A cover plate of 45 × 25 mm closes the wiring pocket of a motor that is washed down, and the joint under it must hold to IP67. From the plate's centre, four M3 screws stand at 39 × 17.5 mm spacing in bosses, 6 mm across at the top, at the corners of the pocket's 39 × 21 mm opening, and a ring nut 14 mm across, hanging under the plate, must pass through the seal 10 mm off centre along the length and 0.5 mm across. The faces are flat and painted, and 20,000 joints are made a year.

Flat faces and four screws suit a flat gasket, cut from 1 mm NBR sheet with a steel-rule die. No groove is needed in either face. Drawn down to 0.8 mm, it is squeezed by 20%.

The outside follows the plate, 45 × 25 mm. The opening is 39 × 21 mm, which leaves rims of 3 and 2 mm. Its corners are clipped by 6.5 mm, so an unbroken band, about 1.8 mm wide at its narrowest, runs inside each screw hole; the boss backs 1.4 mm of it, and the rest overhangs the pocket. Water that creeps down a screw therefore still meets rubber before the pocket.

The clipped corners leave the 14 mm nut about 2 mm of clearance. The screw holes are 3.2 mm, so the screws also locate the gasket.

The part in CadQuery (millimetres):

```python
"""Plate gasket."""

import cadquery as cq

GASKET_T = 1
LID_SIZE = (45, 25)
LID_HOLES = (39, 17.5)
LID_OPENING = (39, 21)

size = LID_SIZE[::-1]
holes = LID_HOLES[::-1]
hole_d = 3.2
opening = (
    cq.Workplane("XY")
    .rect(*LID_OPENING[::-1])
    .extrude(GASKET_T)
    .edges("|Z")
    .chamfer(6.5)
    .edges("|Z")
    .fillet(2)
)

sheet = (
    cq.Workplane("XY")
    .rect(*size)
    .extrude(GASKET_T)
    .edges("|Z")
    .fillet(2.5)
    .faces(">Z")
    .workplane(origin=(0, 0, GASKET_T))
    .rarray(*holes, 2, 2)
    .hole(hole_d)
    .cut(opening)
)

result = sheet
```
